This part ties the motor of a pipette to the handle and carries the head that turns below it. All heights are from the handle's lower end, on the motor's axis, z up. The actuator's nose is M8 × 1, 16 long, with its shoulder at z = 26; its 3.5 mm screw, with a tip 5 mm across, runs down the middle. From below comes the head's neck, 14 across, ending at z = 5.5. On it lies a wave spring, 13.6 outside, 10 inside and 2.2 high, which pushes up with 120 N, 153 at most. A pushrod 8.6 across rises through the spring to z = 6.5. A hand nut, M18 × 1, holds the neck up against the spring and needs a firm seat at z = −7.5. The handle's halves offer a pocket 20.3 wide from z = 6.4 to 9.1 at the seam, with 0.7° of draft, and bores of 18.2 below it and 16 above. Fitting tips adds 50 N upward. 5,000 a year.

Motor, neck and nut must share one axis, and the distance from motor to neck sets the pistons' zero. One moulding holds all three, in PBT-GF30 for stiffness and small shrinkage. Both threads are formed in the tool by unscrewing.

A flange 20 × 21 × 2.5 mm fills the handle's pocket with 0.1 mm of play above and below at the seam, which the pocket's draft takes up toward the flange's ends. At 21 mm one way it can't go in crosswise, so the end with the gate's mark always faces a free side.

Below the flange a collar with the M18 thread ends at z = −7.5, where the nut seats. Its socket is 14.1 mm at the spring and opens to 14.4 near the mouth, which guides the neck and releases the core. The spring sits on a floor at z = 7.7. The collar's wall is 1.2 mm under the thread, and the spring's 153 N over its 59 mm² makes only 2.6 MPa. Above the flange a tapering tube takes the full length of the actuator's nose.

CAD program (build123d, mm):

```python
"""Frame."""

from build123d import *

HEAD_Z = 67
HANDLE_Z = 155
NECK_D = 14
NECK_TOP = 93.5
NUT_AT = -16
NUT_SEAT = 8.5
COLLAR = 18
COLLAR_END = NUT_AT + NUT_SEAT  # the nut tightens on the collar's end, so it stays tight when the head is turned
WAVE_BORE = 10
WAVE_H = 2.2
FLANGE_AT, FLANGE_T, FLANGE_W, FRAME_TOP = 6.5, 2.5, 20, 26
FLANGE_L = 21  # too long to go in crosswise, so the gated end never lies against a rib
NOSE = 8
WAVE_AT = HEAD_Z + NECK_TOP - HANDLE_Z


def turned(*points):
    """A profile of (r, z) points, revolved about Z."""
    with BuildPart() as solid:
        with BuildSketch(Plane.XZ):
            Polygon(*points, align=None)
        revolve(axis=Axis.Z)
    return solid.part


r, seat, flange_top = NECK_D / 2, WAVE_AT + WAVE_H, FLANGE_AT + FLANGE_T
with BuildPart() as frame:
    with BuildSketch(Plane.XY.offset(FLANGE_AT)):
        RectangleRounded(FLANGE_W, FLANGE_L, 2)
    extrude(amount=FLANGE_T)
    add(turned((0, COLLAR_END), (COLLAR / 2, COLLAR_END), (COLLAR / 2, -1), (COLLAR / 2 + 0.08, FLANGE_AT), (7.5, FLANGE_AT), (7.5, flange_top), (6.4, FRAME_TOP), (0, FRAME_TOP)))
    add(turned((0, COLLAR_END), (r + 0.6, COLLAR_END), (r + 0.19, COLLAR_END + 0.5), (r + 0.05, seat), (WAVE_BORE / 2, seat),
               (NOSE / 2, flange_top), (NOSE / 2, FRAME_TOP), (0, FRAME_TOP)), mode=Mode.SUBTRACT)

result = frame.part
```
